- Slide-in carrier for a controller board, at the rear left of a rack unit; also closes the rear there.
- Datum: x = 0 at the unit's middle, y = 0 at the front of its chassis (the bezels stand 28 mm further forward), z = 0 at its underside.
- Floor: top at z 1, with guide ribs whose feet leave x -210.3 to -133.7 free.
- Rear frame: face at y 739, open from x -211 to -133; M3 threads at x -216 and -127, z 30, for captive screws with 5.5 mm ferrules.
- Neighbouring plates: x -120.25 and z 44.25. Side limit: x -222.5.
- Board: x -209 to -135, y 531 to 738.5, underside z 11, top z 12.6; screws at x -204 and -140, y 545 and 705.
- Jacks on the board, reaching y 740.5 (centre x, width x height): -148.5, 16 x 13.5; -166, 13.6 x 12; -197, 14.5 x 7. Status lamp: (-182, 17).
- A plug at the board's front end mates blind.
- 3,000 a year.

One L-shaped piece can be both the board's floor and the rear plate, with a single bend. I punch and fold it from 1 mm galvanised steel, which needs no further coating.

The floor is 76 mm wide, 0.3 mm a side less than the space between the ribs, so the ribs steer the blind plug. It lies on the unit's floor and needs no stiffening flanges. Four 4.2 mm holes take clinched standoffs 10 mm long, which put the board at z 11.

The rear plate is wider than the floor, from x -222.2 to -120.75, so that it overlaps the frame and reaches both captive screws. Its wings start at z 3.5, just above the end of the bend at z 3, so the fold does not distort them.

The jack openings are 0.2 mm larger than the jacks on each side, and the plate's edges keep 0.5 mm from the neighbouring plates and 0.3 mm from the side limit.

CAD program (FreeCAD, mm):

```python
"""Controller carrier."""

import math

import FreeCAD as App
import Part
from FreeCAD import Vector

WIDTH = 447
DEPTH = 740
T = 1
SIDE = WIDTH / 2 - T
REAR = DEPTH - T
CLEAR = 3.2
STANDOFF_D = 4.2
SPLIT_Z = 44
BOARD_T = 1.6
CONTROLLER_THUMBS = [(-127, 30), (-216, 30)]
FERRULE_D = 5.5
SEAM_L = -120.5
GAP = 0.25
PLATE_X = SIDE - 0.3
MODULE_FRONT = 530
CARRIER_XS, CONTROLLER_Z = (-210, -134), 11
CONTROLLER_SCREWS = [(x, y) for x in (-204, -140) for y in (545, 705)]
NETWORK_X, SERIAL_X, USB_X, STATUS_LAMP = -148.5, -166, -197, (-182, 17)

(left, right), z = CARRIER_XS, CONTROLLER_Z + BOARD_T
top = SPLIT_Z - GAP

# Sheet folded up at the rear, with an inside radius of one thickness
bend = Vector(left, DEPTH - 2 * T, 3 * T)
diagonal = Vector(0, math.sqrt(0.5), -math.sqrt(0.5))
floor = Part.makePolygon([
    Vector(left, REAR - T, 2 * T),
    Vector(left, MODULE_FRONT, 2 * T),
    Vector(left, MODULE_FRONT, T),
    Vector(left, DEPTH - 2 * T, T),
])
outer = Part.Arc(
    Vector(left, DEPTH - 2 * T, T), bend + diagonal * (2 * T), Vector(left, DEPTH, 3 * T)
)
wall = Part.makePolygon([
    Vector(left, DEPTH, 3 * T),
    Vector(left, DEPTH, top),
    Vector(left, REAR, top),
    Vector(left, REAR, 3 * T),
])
inner = Part.Arc(
    Vector(left, REAR, 3 * T), bend + diagonal * T, Vector(left, REAR - T, 2 * T)
)
profile = Part.Wire(floor.Edges + [outer.toShape()] + wall.Edges + [inner.toShape()])
tray = Part.Face(profile).extrude(Vector(right - left, 0, 0))

plate = Part.makeBox(
    SEAM_L - GAP + PLATE_X, T, top - 3.5, Vector(-PLATE_X, REAR, 3.5)
)
carrier = tray.fuse(plate).removeSplitter()

# Connector openings in the rear plate
for x, w, h in ((NETWORK_X, 16.4, 13.9), (SERIAL_X, 14, 12.4), (USB_X, 14.9, 7.4)):
    opening = Part.makeBox(w, T, h, Vector(x - w / 2, REAR, z - 0.2))
    carrier = carrier.cut(opening)

# Round holes in the rear plate
thumbs = [
    Part.makeCylinder(FERRULE_D / 2, T, Vector(x, REAR, height), Vector(0, 1, 0))
    for x, height in CONTROLLER_THUMBS
]
carrier = carrier.cut(thumbs)

small_holes = [
    Part.makeCylinder(CLEAR / 2, T, Vector(x, REAR, height), Vector(0, 1, 0))
    for x, height in [STATUS_LAMP, (-131, 21), (-128, 14), (-213, 21), (-210, 14)]
]
carrier = carrier.cut(small_holes)

# Standoff holes in the floor
standoffs = [
    Part.makeCylinder(STANDOFF_D / 2, T, Vector(x, y, T)) for x, y in CONTROLLER_SCREWS
]
carrier = carrier.cut(standoffs)

result = carrier
Part.show(result)
```
